Close the right end of a survey drone's wing, from the outer panel's end at x = 860 to the half span of 1,000 mm, with a shape that sheds its air cleanly and survives touching the grass if the aircraft tips over. At x = 860 the panel has a NACA 4412 section of 140 mm chord at 2° incidence, with a peg 7 mm in diameter and 8 mm long on the section's mean line at y = −45, measured from the leading edge, and 50 mm behind it and 2.3 mm lower a 6 mm carbon spar that stands out to x = 878 and doesn't grow with the skin in the sun. Lift on the tip is at most about 8 N, and 50 right-hand tips are made a year.

Because the tip is curved in every direction and lightly loaded, I sinter it in PA12 as a hollow shell with a 0.9 mm skin.

The planform keeps the wing's taper to x = 930, then rounds off: at the end the chord is 44 mm, the leading edge lies 16 mm back and the section has drooped 20 mm. The last 19 mm or so are solid, where the tip meets the ground first.

Two bores, 50 mm apart, take the peg and the spar, so the tip can't be glued on twisted. The spar's bore runs 2 mm past its end, room for the panel to shrink along it on a cold day. A thin upright web continues outward from the peg to x = 930 and ties the upper skin to the lower.

The inner end is closed by a 0.8 mm rib for the glue. Its two openings let the powder out.

The model, in CadQuery:

```python
"""Wing tip right."""

import math
import cadquery as cq

SKIN, RIB, EDGE = 0.8, 0.8, 1.0  # wall, rib, trailing edge
BORE_PLAY = 0.4
LEAD_IN = 0.4
HALF_SPAN, ROOT_CHORD, TIP_CHORD, TAPER_END = 1000, 208, 134, 930
WING_THICK, WING_CAMBER, CAMBER_AT, INCIDENCE = 0.12, 0.04, 0.4, 2  # no dihedral, so that straight tubes join the panels
TIP_X = 860
SPAR_Y = -45
REAR_SPAR_Y = -95
REAR_SPAR_Z = -2.3
REAR_SPAR_D = 6
REAR_SPAR_END = 878
SPAR_FLOAT = 2
COLLAR_WALL = 1.4
RIB_BAYS = ((-10, -33), (-56, -88))  # lightening holes
PEG_D, PEG_L = 7, 8
TIP_ROWS = ((930, 0, 134, 0.12, 1), (955, 0, 131, 0.115, 4), (975, 0, 124, 0.105, 9), (988, -1, 111, 0.09, 14),
            (996, -5, 87, 0.08, 18), (HALF_SPAN, -16, 44, 0.08, 20))


def even(rows, count, weight):
    """Rows at even steps on curves that pass through the given ones and never overshoot them."""
    steps = [math.hypot(b[0] - a[0], weight * (b[1] - a[1])) for a, b in zip(rows, rows[1:])]
    rates = [[(v - u) / h for u, v in zip(a, b)] for a, b, h in zip(rows, rows[1:], steps)]
    slopes = [rates[0], *([2 * p * q / (p + q) if p * q > 0 else 0 for p, q in zip(a, b)] for a, b in zip(rates, rates[1:])), rates[-1]]
    out = []
    for i in range(count):
        s, k = i * sum(steps) / (count - 1), 0
        while k < len(steps) - 1 and s > steps[k]:
            s, k = s - steps[k], k + 1
        t, h = s / steps[k], steps[k]
        out.append([(1 + 2 * t) * (1 - t) ** 2 * a + t * (1 - t) ** 2 * h * p + t * t * (3 - 2 * t) * b + t * t * (t - 1) * h * q
                    for a, b, p, q in zip(rows[k], rows[k + 1], slopes[k], slopes[k + 1])])
    return out


class Foil:
    def __init__(self, x, nose, chord, thick, z=0):
        self.x, self.nose, self.chord, self.thick, self.z = x, nose, chord, thick, z


def mean_z(f, y):
    s = (f.nose - y) / f.chord
    arch = 1 - ((s - CAMBER_AT) / (CAMBER_AT if s < CAMBER_AT else 1 - CAMBER_AT)) ** 2
    return f.z + f.chord * (WING_CAMBER * arch - math.tan(math.radians(INCIDENCE)) * s)


def half_depth(f, y):
    s = max((f.nose - y) / f.chord, 0)
    return 5 * f.thick * f.chord * (0.2969 * s**0.5 - 0.126 * s - 0.3516 * s**2 + 0.2843 * s**3 - 0.1036 * s**4) + EDGE * s / 2


def foil_point(f, t, inset=0):
    """t runs from -1 at the lower trailing edge through the nose to 1 at the upper one."""
    def on_skin(u):
        y = f.nose - f.chord * u * u
        return cq.Vector(f.x, y, mean_z(f, y) + math.copysign(half_depth(f, y), u))
    way = (on_skin(t + 1e-4) - on_skin(t - 1e-4)).normalized()
    return on_skin(t) + cq.Vector(0, -way.z, way.y) * inset


def foil_end(f, inset, depth=2.0):
    """Where a hollow section ends: the room between the skins has closed to this depth."""
    if inset <= 0:
        return 1
    lo, hi = 0.6, 1
    for _ in range(20):
        t = (lo + hi) / 2
        lo, hi = (t, hi) if half_depth(f, f.nose - f.chord * t * t) > inset + depth / 2 else (lo, t)
    return lo


def foil_wire(f, inset=0, count=32):
    end = foil_end(f, inset)
    points = [foil_point(f, -end + 2 * end * k / count, inset) for k in range(count + 1)]
    skin = cq.Edge.makeSpline(points, parameters=list(range(count + 1)))
    return cq.Wire.assembleEdges([skin, cq.Edge.makeLine(skin.endPoint(), skin.startPoint())])


def panel(foils, inset=0):
    return cq.Workplane(obj=cq.Solid.makeLoft([foil_wire(f, inset) for f in foils]))


def wing(x):
    f = Foil(x, 0, ROOT_CHORD + (TIP_CHORD - ROOT_CHORD) * x / TAPER_END, WING_THICK)
    f.z = -mean_z(f, SPAR_Y)
    return f


def tip_foils():
    rows = [(x, wing(x).chord, 0, WING_THICK, wing(x).z) for x in (TIP_X, (TIP_X + TAPER_END) / 2)]
    rows += [(x, chord, nose, thick, wing(x).z - droop) for x, nose, chord, thick, droop in TIP_ROWS]
    return [Foil(x, nose, chord, thick, z) for x, chord, nose, thick, z in even(rows, 18, 0.6)]


def rod_x(x0, x1, y, z, d):
    return cq.Workplane("YZ", origin=(x0, y, z)).circle(d / 2).extrude(x1 - x0)


def lightening_hole(f, y0, y1):
    """A slot through the end rib that follows the mean line of the section."""
    high = 2 * min(half_depth(f, y0 - 3), half_depth(f, y1 + 3)) - 5
    lean = math.degrees(math.atan2(mean_z(f, y0) - mean_z(f, y1), y0 - y1))
    middle = (y0 + y1) / 2
    return cq.Workplane("YZ", origin=(f.x - 1, middle, mean_z(f, middle))).slot2D(y0 - y1, high, lean).extrude(3)


def shear_web(x0, x1):
    """An upright, slotted web from skin to skin, in line with the peg."""
    return (
        cq.Workplane("XZ", origin=((x0 + x1) / 2, SPAR_Y, 0))
        .rect(x1 - x0, 60)
        .moveTo(0, 0)
        .slot2D(14, 7)
        .extrude(RIB / 2, both=True)
    )


def make_wing_tip_right():
    foils = tip_foils()

    # the room inside the skin, less the end rib, the spar collar, the web and the peg's socket
    inside = cq.Workplane().box(HALF_SPAN - TIP_X - RIB, ROOT_CHORD + 10, 80, centered=False).translate((TIP_X + RIB, -ROOT_CHORD, -40))
    collar = (
        cq.Workplane()
        .box(REAR_SPAR_END + SPAR_FLOAT + 1 - TIP_X, REAR_SPAR_D + 2 * COLLAR_WALL, 40, centered=(False, True, True))
        .translate((TIP_X, REAR_SPAR_Y, 0))
    )
    room = (
        panel([f for f in foils if f.x < TIP_ROWS[3][0]], SKIN + 0.1)
        .intersect(inside)
        .cut(collar)
        .cut(shear_web(TIP_X + PEG_L, TAPER_END))
        .cut(rod_x(TIP_X, TIP_X + PEG_L + 2, SPAR_Y, 0, PEG_D + 3))
    )

    tip = panel(foils).cut(room)
    for y0, y1 in RIB_BAYS:
        tip = tip.cut(lightening_hole(wing(TIP_X), y0, y1))

    # rear spar bore, with the chamfer at its mouth
    bore = REAR_SPAR_D + BORE_PLAY
    lead_in = cq.Solid.makeCone(bore / 2 + LEAD_IN + 0.2, bore / 2 - 0.2, LEAD_IN + 0.4,
                                cq.Vector(TIP_X - 0.2, REAR_SPAR_Y, REAR_SPAR_Z), cq.Vector(1, 0, 0))
    tip = tip.cut(rod_x(TIP_X - 1, REAR_SPAR_END + SPAR_FLOAT, REAR_SPAR_Y, REAR_SPAR_Z, bore))
    tip = tip.cut(cq.Workplane(obj=lead_in))

    # peg bore
    return tip.cut(rod_x(TIP_X - 1, TIP_X + PEG_L + 1, SPAR_Y, 0, PEG_D + BORE_PLAY))


result = make_wing_tip_right()
```
